A pallet vehicle running between two steel rail webs needs a roller that touches the web before anything else does, and steers the vehicle back.

- Vertical axis, 35 mm from the web when the vehicle runs centred.
- Play to the web: 1 to 3 mm; the vehicle's next contact comes at 4 mm.
- It turns on two stacked bearings, 28 mm outside diameter, 8 mm wide each. Heights count from the lower bearing's underside, where a washer leaves the roller free.
- A fixed plate lies 25.4 mm above that level. A fixed sleeve, 16 mm in diameter, runs up to it from the upper bearing, on the roller's axis.
- Push from the web: up to 1.75 kN. Running speed up to 1.8 m/s.
- Dusty hall, no lubrication, and it should not wear the rail.
- 400 a year.

Acetal runs dry on steel, spares the rail and turns easily from rod. Steel would be noisy and wear the web. With the axis 35 mm from the web, a 66 mm diameter leaves 2 mm of play, half of what the next contact has.

The wheel is 24 mm high, which uses the height and leaves 1.4 mm under the fixed plate. Over the 22 mm between its chamfers, 1.75 kN gives a contact pressure of about 50 MPa, high for acetal but brief. At 1.8 m/s it turns at about 520 rpm.

The bore is 0.08 mm under the bearings' 28 mm, so they press in and need no clips. Above them, from 16 mm up, the bore narrows to 24 mm. That lip rests on the upper bearing's outer ring, so the wheel can't slide down, and the plate above stops it creeping up. Tread and seat are cut in one chucking, which keeps them concentric.

The model, in CadQuery:

```python
"""Guide wheel. Its lip rests on the two bearings, and the fixed plate above keeps it from creeping up."""

import cadquery as cq

GUIDE_D = 66
GUIDE_H = 24
GUIDE_BEARING = (12, 17.1, 28, 8)  # 6001: bore, inner ring, outside, width
GUIDE_LIP_D = 24
GUIDE_PRESS = 0.08

GUIDE_SEAT = 2 * GUIDE_BEARING[3]

bore = GUIDE_BEARING[2] - GUIDE_PRESS
wheel = (
    cq.Workplane("XY")
    .circle(GUIDE_D / 2)
    .extrude(GUIDE_H)
    .edges("%CIRCLE")
    .chamfer(1)
    .faces("<Z")
    .workplane()
    .cboreHole(GUIDE_LIP_D, bore, GUIDE_SEAT)
    .faces("<Z")
    .edges(cq.selectors.RadiusNthSelector(0))
    .chamfer(0.5)
)

result = wheel
```
